This plate is the roof of a robot's carton gripper: everything else in the gripper hangs from it. Positions are from the tool's axis, with x forward.

- Above is a 176 mm disc with a raised rim, 123.97 mm across and 5 mm high. It has six M8 threads on a 156 mm circle, at 45°, 90° and 135° to both sides, and an 8 mm dowel at the rear.
- Below are two upright plates, 12 mm thick, standing across at x = 41 and x = -106. Each has M6 threads in its top edge, 120 mm to either side, and a 6 mm dowel 90 mm to the left.
- Load: 690 N and up to 183 N m of bending, doubled in moves.
- The plate is part of the payload, so every kilogram counts.
- 1,200 a year, in a dusty packing hall.

A flat plate can join both patterns. I cut it by laser from 12 mm 6061-T6, about 256 x 270 mm, with the front corners rounded to 70 mm. It weighs about 1.6 kg; in steel it would be 4.7.

The weakest section runs from front to rear, through the large bore and the rear dowel hole: 256 - 124 - 8 = 124 mm of material. Its modulus is 124 x 12²/6 = 2,976 mm³. Even if it took the whole 183 N m alone, stress would be 61 MPa, and 123 in moves, about half the yield strength.

A laser edge isn't true enough to centre the gripper, so the bore is milled to 124 mm for the rim. Reamed dowel holes fix the angle and the uprights' places. The M6 heads sink 6 mm into the top and lie flush, with 6 mm of plate left under them. The plate is painted after drilling, with the bore, the dowel holes, the seats of the screw heads and the faces that meet the disc and the uprights masked: a coat of 0.05 mm would take 0.1 mm off the bore, and the rim has only 0.03 mm of play. Under the heads paint would creep, and screws that clamp only 6 or 12 mm would soon work loose.

The model, in build123d:

```python
"""Top plate."""

import math
from typing import NamedTuple
from build123d import *

X, Y, Z = Vector(1, 0, 0), Vector(0, 1, 0), Vector(0, 0, 1)
PITCH = {3: 0.5, 4: 0.7, 5: 0.8, 6: 1, 8: 1.25, 10: 1.5, 12: 1.75, 16: 2, 24: 3}
CLEARANCE = {3: 3.4, 4: 4.5, 5: 5.5, 6: 6.6, 8: 9, 10: 11, 12: 13.5, 16: 17.5}  # ISO 273
HEAD = {3: (5.5, 2.5), 4: (7, 3), 5: (8.5, 4), 6: (10, 5), 8: (13, 6), 10: (16, 8), 12: (18, 10), 16: (24, 14)}  # ISO 4762: head, key
LEAD_IN = 0.5
SLIP = 0.03


def on(at, out, across=None):
    """The plane through a point that faces along out."""
    out = Vector(out).normalized()
    across = Vector(across) if across else Y if abs(out.X) > 0.9 else X
    return Plane(Vector(at), x_dir=across - out * across.dot(out), z_dir=out)


def polar(plane, pcd, angles):
    return [plane.from_local_coords((pcd / 2 * math.cos(math.radians(a)), pcd / 2 * math.sin(math.radians(a)), 0)) for a in angles]


def grid(plane, us, vs):
    return [plane.from_local_coords((u, v, 0)) for u in us for v in vs]


class Drilling(NamedTuple):
    """kind: drill, flat (a counterbore), ream, or tap with the thread's depth."""
    at: Vector
    along: Vector
    d: float
    depth: float
    kind: str = "drill"
    thread: float = 0


class Seat(NamedTuple):
    """A machined round pocket that rises from its floor. A fit has a lead-in; cored is the cast hole in it."""
    floor: Plane
    d: float
    height: float
    fit: bool = False
    cored: float = 0


class Bolts(NamedTuple):
    """Like screws: points on the joint face, the way to the heads, and the thickness that they clamp."""
    points: list
    out: Vector
    size: int
    length: int
    grip: float

    def tapped(self, through=0):
        thread = through or math.ceil(self.length - self.grip + 2 * PITCH[self.size])
        depth = through or math.ceil(thread + 3 * PITCH[self.size])
        return [Drilling(Vector(p), -self.out, self.size, depth, "tap", thread) for p in self.points]

    def slack(self):
        """Holes for shoulder screws, with room for a cover to swell."""
        return [h._replace(d=self.size + 3) for h in self.cleared()]

    def cleared(self, sink=0, start=0, end=None):
        end = end or self.grip
        holes = [Drilling(Vector(p) + self.out * end, -self.out, CLEARANCE[self.size], end - start) for p in self.points]
        wide = math.ceil(HEAD[self.size][0] * 1.1)
        return [Drilling(h.at + self.out * sink, h.along, wide, sink, "flat") for h in holes if sink] + holes


def local(plane, holes):
    """Holes of a link, as the piece that stands on the plane has them."""
    return [h._replace(at=plane.to_local_coords(h.at), along=plane.to_local_coords(plane.origin + h.along)) for h in holes]


def steps(start, *lands):
    """The line (diameter, z) of a stepped shaft or bore; each land is (diameter, where it ends)."""
    line = []
    for d, end in lands:
        line, start = line + [(d, start), (d, end)], end
    return line


HAND = 175


def at_x(x, out=X):
    return on((x, 0, 0), out)


def at_z(z, out=Z):
    return on((0, 0, z), out)


PLATE_T = 12
FRAME_TOP = -24
FRAME_FRONT = 35
FRAME_REAR = -100
ADAPTER = steps(170, (63 - SLIP, HAND), (176, HAND + 12), (124 - SLIP, HAND + 17)), steps(170, (40, HAND + 12), (116, HAND + 17))
TOP_SEAT = Seat(at_z(-0.5), ADAPTER[0][-1][0] + SLIP, PLATE_T + 0.5, True, 120)  # takes the adapter's spigot
TOP_OUTLINE, TOP_NOSE = [(-114, 135), (72, 135), (142, 56)], 70  # one side: x, y; the radius of its front corners
TOP_AT = at_z(FRAME_TOP)
UPRIGHTS_AT = [at_x(FRAME_FRONT), at_x(FRAME_REAR - PLATE_T)]
ADAPTER_BOLTS = Bolts(polar(TOP_AT.offset(PLATE_T), 156, (45, 90, 135, -135, -90, -45)), -Z, 8, 22, PLATE_T)
ADAPTER_DOWEL = on(polar(TOP_AT, 156, (180,))[0], Z)
UPRIGHT_X = [p.origin.X + PLATE_T / 2 for p in UPRIGHTS_AT]
TOP_BOLTS = Bolts(grid(TOP_AT, UPRIGHT_X, (-120, 120)), Z, 6, 20, 6)
FRAME_DOWELS = [on(p, Z) for p in grid(TOP_AT, UPRIGHT_X, (90,))]


def chamfered(outer, bore=()):
    """The outer line and the bore line with a lead-in on each square outside corner."""
    ends = list(bore) or [(0, outer[0][1]), (0, outer[-1][1])]
    loop = [Vector(d / 2, z) for d, z in [*outer, *ends[::-1]]]
    lines = [], []
    for k, p in enumerate(loop):
        a, b = p - loop[k - 1], loop[(k + 1) % len(loop)] - p
        size = min(LEAD_IN, a.length / 2.5, b.length / 2.5)
        square = p.X > 0 and size > 0.15 and a.normalized().cross(b.normalized()).Z > 0.99
        lines[k >= len(outer)].extend((2 * q.X, q.Y) for q in ([p - a.normalized() * size, p + b.normalized() * size] if square else [p]))
    return lines[0], lines[1][::-1]


def turned(outer, bore=(), at=Plane.XY, sharp=False):
    """A body of revolution about the plane's z, from lines of (diameter, z)."""
    outer, bore = (outer, bore or [(0, outer[0][1]), (0, outer[-1][1])]) if sharp else chamfered(outer, bore)
    section = Wire.make_polygon([at.from_local_coords((d / 2, 0, z)) for d, z in dict.fromkeys([*outer, *bore[::-1]])])
    return Solid.revolve(Face(section), 360, Axis(at.origin, at.z_dir))


def outline(points, radius=0):
    """A polygon with rounded corners."""
    turning = sum(a[0] * b[1] - a[1] * b[0] for a, b in zip(points, [*points[1:], points[0]]))
    with BuildSketch() as sketch:
        Polygon(*(points if turning > 0 else points[::-1]), align=None)
        if radius:
            fillet(sketch.vertices(), radius)
    return sketch.sketch


def mirrored(side):
    """A whole outline from the corners on one side of the x axis."""
    return side + [(x, -y) for x, y in side[::-1]]


def drill(holes):
    """Cuts holes; threads are plain, at their major diameter."""
    tools = []
    for h in holes:
        core = h.d - PITCH[h.d] if h.kind == "tap" else h.d
        line = steps(0, (h.d, h.thread), (core, h.depth)) if 0 < h.thread < h.depth else steps(0, (h.d, h.depth))
        tools.append(turned(line, at=on(h.at, h.along), sharp=True))
    for flat in (True, False):
        if some := [t for t, h in zip(tools, holes) if (h.kind == "flat") == flat]:
            add(some, mode=Mode.SUBTRACT)


def bore(seats):
    for s in seats:
        mouth = [(s.d, s.height - LEAD_IN), (s.d + 2 * LEAD_IN, s.height)] if s.fit else [(s.d, s.height)]
        add(turned([(s.d, 0), *mouth], at=s.floor, sharp=True), mode=Mode.SUBTRACT)


def flat_piece(sketch, thickness, holes=(), windows=()):
    with BuildPart() as part:
        extrude(sketch, thickness)
        for window in windows:
            extrude(window, thickness, mode=Mode.SUBTRACT)
        drill(holes)
    return part.part


def through(plane, d, depth):
    return Drilling(plane.origin, -plane.z_dir, d, depth)


TOP_HOLES = local(TOP_AT, [*ADAPTER_BOLTS.cleared(), *TOP_BOLTS.cleared(6), *(Drilling(p.offset(PLATE_T).origin, -Z, d, PLATE_T, "ream") for p, d in zip((ADAPTER_DOWEL, *FRAME_DOWELS), (8, 6, 6)))])

with BuildSketch() as plan:
    add(outline(mirrored(TOP_OUTLINE)))
    fillet(plan.vertices().sort_by(Axis.X)[2:], TOP_NOSE)
    fillet(plan.vertices().sort_by(Axis.X)[:2], 8)
with BuildPart() as part:
    add(flat_piece(plan.sketch, PLATE_T, TOP_HOLES))
    bore([TOP_SEAT])

result = part.part
```
